The left foot of a 57 g toy robot joins a swinging leg to a driven floor wheel 28.8 mm across. Taking the ankle axis as datum, 14.4 mm above the floor, and x outward from the robot's middle plane, the leg's 4.8 mm eye lies at x = 14.5 to 20.45 and the wheel's 4.2 mm bore at 20.6 to 27.85, with its tread out to 28.8. The leg has two springs that press fore and aft, 8 mm below the axis and 10.5 mm apart over their outsides. Two free rollers, 7.6 mm across and 2.0 wide with 2.0 mm pins 8.4 long, must catch the foot when it tips, but the wheel must carry the weight. A child snaps everything on without tools, the maker's moulds have no slides, a push of 10 N can come through the wheel, and 100,000 are made a year. The kit's parts also build other models: in one, a beetle, the heel takes a leg through an opening of about 2.5 x 4.5 mm in its top. The 3.0 mm peg on the heel's inner side has no mate in the robot either.

Leg and wheel share one axle, moulded on the foot in ABS. It is 4.6 mm thick under the leg's eye and 4.0 under the wheel. From x = 18.6 it is split, so its two prongs close as the wheel passes the 4.75 barbs. The barbs slope behind, and a pull frees the wheel. Pushed with 10 N, the split part carries about 41 N mm, or 12 MPa.

The axle lies across the tool's opening. The foot is therefore open below it, and each tool half forms half of the axle.

The rollers sit 21 mm ahead of the ankle and 18 mm behind, 0.5 mm off the floor. The wheel so bears the weight, and the foot tips by only about 1.5 degrees. Their pins snap up past 0.25 mm lips on thin arms, under windows that let the tool reach the lips.

Toe and heel end in walls that face the leg's springs. The toe's flank passes the tread with 0.7 mm. Walls are 1.15 mm.

CAD program (CadQuery, mm):

```python
"""Left foot. z = 0 is the floor, so the ankle axis lies at y = 0, z = 14.4; the toe points to -y."""

import math
import cadquery as cq

WALL = 1.15
DRAFT = 1.0
SLIGHT = 0.7  # draft of ribs, pegs and bores
PLAY = 0.2
FLOAT = 0.15
LEAD = 0.3  # lead-in chamfers
SNAP_D, BARB_D, BARB_W, SPLIT = 4.0, 4.75, 2.4, 1.2  # split axles of the lower wheels

MAIN = (0, 0)
TREAD_TEETH = 36
TREAD_MODULE = 0.75
TREAD_W = 8.2
TREAD_DEPTH = (1.2, 1.9)  # addendum and dedendum in modules: long teeth stay in mesh as the leg swings, and deep roots clear them under the robot's weight
TYRE_R = TREAD_MODULE * (TREAD_TEETH / 2 + TREAD_DEPTH[0])
LOWER_X = 24.7
SHIN_X = (14.5, 17.9)
ANKLE_PIN_D = 4.6  # the root of the foot's axle
EYE_X = LOWER_X - TREAD_W / 2 - FLOAT
ANKLE_Z = TYRE_R
SOLE_Z, ARCH_Z, ARCH_Y = 1.2, 2.5, -13.2
ARCH = [(-32, -4), (24, -4), (24, ARCH_Z), (ARCH_Y + 0.6, ARCH_Z), (ARCH_Y - 0.6, SOLE_Z), (-32, SOLE_Z)]
FOOT_X, INSTEP_X = 10.0, 18.3
ROLLER_D, ROLLER_W, ROLLER_PIN_D, ROLLER_PIN_L = 7.6, 2.0, 2.0, 8.4
ROLLER_LIFT = 0.5  # the rollers stand higher than the driven wheel, so that it carries the weight
ROLLER_Z = ROLLER_D / 2 + ROLLER_LIFT
ROLLERS = {"toe": (17.8, -21), "heel": (15.9, 18)}
CROSS = (6.2, 2.8)  # window over a roller's pins
LIP, LIP_Z = 0.25, (ROLLER_Z - 1.8, ROLLER_Z - 0.95)  # catch under each pin, and its ramp
LIP_ARM = (1.2, 0.9)  # width and thickness of the arm that carries it
ANKLE_GAP = (-5.2, 5.2)
FOOT_PLAN = [(FOOT_X, 4.8), (FOOT_X, -24.6, 2.5), (17.8, -27.9, 13), (25.8, -24.5, 2.5), (26.6, -9), (INSTEP_X, -9), (INSTEP_X, ANKLE_GAP[0]), (14, ANKLE_GAP[0]), (14, 4.8)]
FOOT_SIDE = [(-30, -3), (8, -3), (8, 9.6), (-4.6, 16.5, 4), (-16, 11, 30), (-30, 2.9)]
WING_BACK = [(-17.2, 13), (-9.4, 1.2), (-9.4, -3), (0, -3), (0, 20), (-17.2, 20)]
HEEL_PLAN = [(10.3, 6.2), (12.4, 6.2), (12.4, ANKLE_GAP[1]), (INSTEP_X, ANKLE_GAP[1]), (INSTEP_X, 12.6), (21.8, 12.6), (21.8, 20.7, 1.5), (10.3, 20.7, 1.5)]
HEEL_SIDE = [(3, -3), (23, -3), (23, 3.4), (14.5, 14.8, 2), (9, 20.3, 1.5), (3, 20.3)]
CHEEK_TOP = [(3, 9.2), (15.5, 15.3), (15.5, 22), (3, 22)]
HEEL_WING_TOP = [(10, 2), (15.4, 9.6), (24, 9.6), (24, 22), (10, 22)]
SPINE_X = (12.3, 14.2)
SPINE = [(-6.1, 0), (7, 0), (7, 20.2), (0.8, 19.8, 2), (-6.1, 15.1)]
HEEL_SOCKET = [(14.1, 7), (16.7, 7), (16.7, 11.6), (14.1, 11.6)]
HEEL_PEG, HEEL_PEG_D = (17.4, 5.0), 3.0
COLLAR_D, COLLAR_X = 6.6, SHIN_X[0] - FLOAT
SPLIT_X, BARB_X, FOOT_AXLE_X = 18.6, 27.9, 29.4


def at_x(x):
    """Workplane across the robot; points are (y, z)."""
    return cq.Workplane("YZ", origin=(x, 0, 0))


def at_z(z):
    """Points are (x, y)."""
    return cq.Workplane("XY", origin=(0, 0, z))


def corners(points):
    """Each corner with its radius, the directions into and out of it, and which way round the outline runs."""
    spots = [cq.Vector(p[0], p[1], 0) for p in points]
    sense = math.copysign(1, sum(a.cross(b).z for a, b in zip(spots, spots[1:] + spots[:1])))
    for k, p in enumerate(points):
        into, out = (spots[k] - spots[k - 1]).normalized(), (spots[(k + 1) % len(spots)] - spots[k]).normalized()
        yield spots[k], p[2] if len(p) > 2 else 0, into, out, sense


def inset(points, by):
    """The outline moved inward, its corner radii following."""
    moved = []
    for spot, radius, into, out, sense in corners(points):
        place = spot + cq.Vector(0, 0, sense).cross(into + out) * (by / (1 + into.dot(out)))
        convex = math.copysign(1, into.cross(out).z * sense)
        moved.append((place.x, place.y, radius and max(radius - convex * by, 0.25)))
    return moved


def sketch(points, plane):
    """An outline from corners (a, b) or rounded corners (a, b, radius)."""
    for k, (spot, radius, into, out, _) in enumerate(corners(points)):
        half = math.acos(max(-1, min(1, into.dot(out)))) / 2
        reach = radius * math.tan(half)
        start, end = spot - into * reach, spot + out * reach
        plane = plane.lineTo(start.x, start.y) if k else plane.moveTo(start.x, start.y)
        if radius:
            middle = spot + (out - into).normalized() * (radius * (1 / math.cos(half) - 1))
            plane = plane.threePointArc((middle.x, middle.y), (end.x, end.y))
    return plane.close()


def loft(near, far):
    return cq.Workplane(obj=cq.Solid.makeLoft([near, far]))


def tapered(points, z, amount, draft=DRAFT):
    """A drafted extrusion from height z."""
    far = inset(points, abs(amount) * math.tan(math.radians(draft)))
    return loft(sketch(points, at_z(z)).val(), sketch(far, at_z(z + amount)).val())


def span(a0, a1, b0, b1, radius=0):
    return [(a0, b0, radius), (a1, b0, radius), (a1, b1, radius), (a0, b1, radius)]


def oblong(centre, a, b):
    return span(centre[0] - a / 2, centre[0] + a / 2, centre[1] - b / 2, centre[1] + b / 2)


def both_sides(half):
    return half + [(-p[0], *p[1:]) for p in half[::-1] if p[0]]


def turned(profile, about=MAIN):
    """A body revolved about x, from its half section (x, radius); about is the axis's (y, z)."""
    return sketch(profile, cq.Workplane("XY", origin=(0, *about))).revolve(360, (0, 0, 0), (1, 0, 0))


def border(faces, others):
    """The edges along which these faces meet the others."""
    beyond = others.edges().vals()
    return [edge for edge in faces.edges().vals() if any(edge.isSame(other) for other in beyond)]


def beside(x, profile, way, by):
    """A cut along x whose end face at x has draft; by moves it into the foot."""
    lean = math.tan(math.radians(DRAFT))
    points = inset(profile, -by)
    near = cq.Wire.makePolygon([cq.Vector(x - way * (by + lean * z), y, z) for y, z, _ in points], close=True)
    return loft(near, sketch(points, at_x(x + 12 * way)).val())


def forefoot(by=0.0):
    """Toe and instep; by gives the hollow inside them."""
    body = tapered(inset(FOOT_PLAN, by), 0, 18).intersect(sketch(inset(FOOT_SIDE, by), at_x(5)).extrude(25))
    if not by:
        tops = body.faces().filter(lambda f: f.normalAt().z > 0.3)
        walls = body.faces().filter(lambda f: 0 < f.normalAt().z < 0.3)
        body = body.newObject(border(tops, walls)).fillet(0.6)
    return body.cut(beside(INSTEP_X, WING_BACK, 1, by))


def heel(by=0.0):
    return (
        tapered(inset(HEEL_PLAN, by), 0, 21)
        .intersect(sketch(inset(HEEL_SIDE, by), at_x(5)).extrude(25))
        .cut(beside(12.4, CHEEK_TOP, -1, by))
        .cut(beside(INSTEP_X + 0.1, HEEL_WING_TOP, 1, by))
    )


def roller_window(centre):
    """The cross bar of the window over a roller's pins, down to the lips."""
    return tapered(oblong(centre, *CROSS), LIP_Z[1], 12, -DRAFT)


def roller_slot(centre):
    return tapered(oblong(centre, ROLLER_W + 0.7, ROLLER_D + 1), 0, 18, 0.55)


def heel_socket():
    """It takes a leg in the beetle."""
    return tapered(HEEL_SOCKET, 13, 9, SLIGHT)


def under_axle():
    """The way of the core that forms the lower half of the axle."""
    return tapered(span(14, 50, -COLLAR_D / 2 - 0.1, COLLAR_D / 2 + 0.1), ANKLE_Z, -ANKLE_Z, -0.55)


def axle_pocket():
    return tapered(span(14.8, SPLIT_X - 1.2, -0.7, 0.7, 0.4), ANKLE_Z + 3, -4)


def lip_arms(x, y):
    """The middles of the two arms that hang from the foot's skin, on the ankle's side of a roller's pins."""
    across, toward = ROLLER_W / 2 + 0.45 + LIP_ARM[0] / 2, -math.copysign(1, y)
    return [(x + way * across, y + toward * (CROSS[1] + LIP_ARM[1]) / 2) for way in (1, -1)]


def split_axle():
    """The leg's eye slides over it freely. Its long prongs bend 0.33 to let the wheel on; the barbs slope behind, so a pull takes it off again."""
    r, root = SNAP_D / 2, ANKLE_PIN_D / 2
    barbs = turned([(BARB_X, 0), (BARB_X, r), (BARB_X + 0.2, BARB_D / 2), (BARB_X + 0.4, BARB_D / 2), (FOOT_AXLE_X, r - LEAD), (FOOT_AXLE_X, 0)])
    barbs = barbs.intersect(at_x(BARB_X).rect(6, BARB_W).extrude(2))
    shaft = turned([(13.3, 0), (13.3, COLLAR_D / 2), (COLLAR_X, COLLAR_D / 2), (COLLAR_X, root), (EYE_X - 0.1, root), (EYE_X + 0.2, r), (FOOT_AXLE_X - 0.8, r), (FOOT_AXLE_X, r - LEAD - 0.1), (FOOT_AXLE_X, 0)])
    axle = barbs.union(shaft)
    for way in (1, -1):
        axle = axle.cut(tapered(span(SPLIT_X, 31, -SPLIT / 2, SPLIT / 2, SPLIT / 2 - 0.05), 0, 3 * way, -DRAFT))
    return axle


def spine():
    """The wall that joins the instep to the heel and carries the axle."""
    return tapered(span(*SPINE_X, -6, 6), 0, 21, 0.55).intersect(sketch(SPINE, at_x(10)).extrude(6))


ankle, bore = (0, ANKLE_Z), (ROLLER_PIN_D + PLAY) / 2

hollow = forefoot(WALL).union(heel(WALL))
for x, y in ROLLERS.values():
    toward, end, inside = -math.copysign(1, y), ROLLER_PIN_L / 2 + 1.3, CROSS[0] / 2 + 0.15
    cradle = both_sides([(end, -2.7), (end, 2.7), (inside, 2.7), (inside, -0.5)])
    hollow = hollow.cut(tapered([(x + a, y + toward * b) for a, b in cradle], 14, LIP_Z[0] - 14, SLIGHT))
    for arm in lip_arms(x, y):
        hollow = hollow.cut(tapered(oblong(arm, *LIP_ARM), LIP_Z[0], 12, -0.55))

piece = (
    forefoot()
    .union(heel())
    .union(spine())
    .cut(sketch(ARCH, at_x(5)).extrude(25))
    .cut(hollow)
    .cut(heel_socket())
)

# each roller's pins bear in a cradle, and snap up past the lips of two free arms
for x, y in ROLLERS.values():
    toward, end = -math.copysign(1, y), ROLLER_PIN_L / 2 + 0.2
    piece = (
        piece.cut(roller_slot((x, y)))
        .cut(at_x(x).moveTo(y, ROLLER_Z).circle(bore).extrude(end, both=True))
        .cut(at_z(LIP_Z[0]).moveTo(x, y).rect(2 * end, 2 * bore).extrude(ROLLER_Z - LIP_Z[0]))
        .cut(roller_window((x, y)))
    )
    tip, root = y + toward * (ROLLER_PIN_D - LIP - bore), y + toward * CROSS[1] / 2
    for across, _ in lip_arms(x, y):
        lip = [(root, LIP_Z[0]), (root, LIP_Z[1]), (tip, LIP_Z[1]), (tip, LIP_Z[1] - 0.2)]
        piece = piece.union(at_x(across).polyline(lip).close().extrude(LIP_ARM[0] / 2, both=True))

# split axle for the leg's eye and the lower wheel
piece = piece.cut(under_axle()).union(split_axle().translate((0, *ankle))).cut(axle_pocket())
piece = piece.union(turned([(11, 0), (11, HEEL_PEG_D / 2), (8, HEEL_PEG_D / 2, 0.5), (8, 0)], HEEL_PEG))

result = piece
```
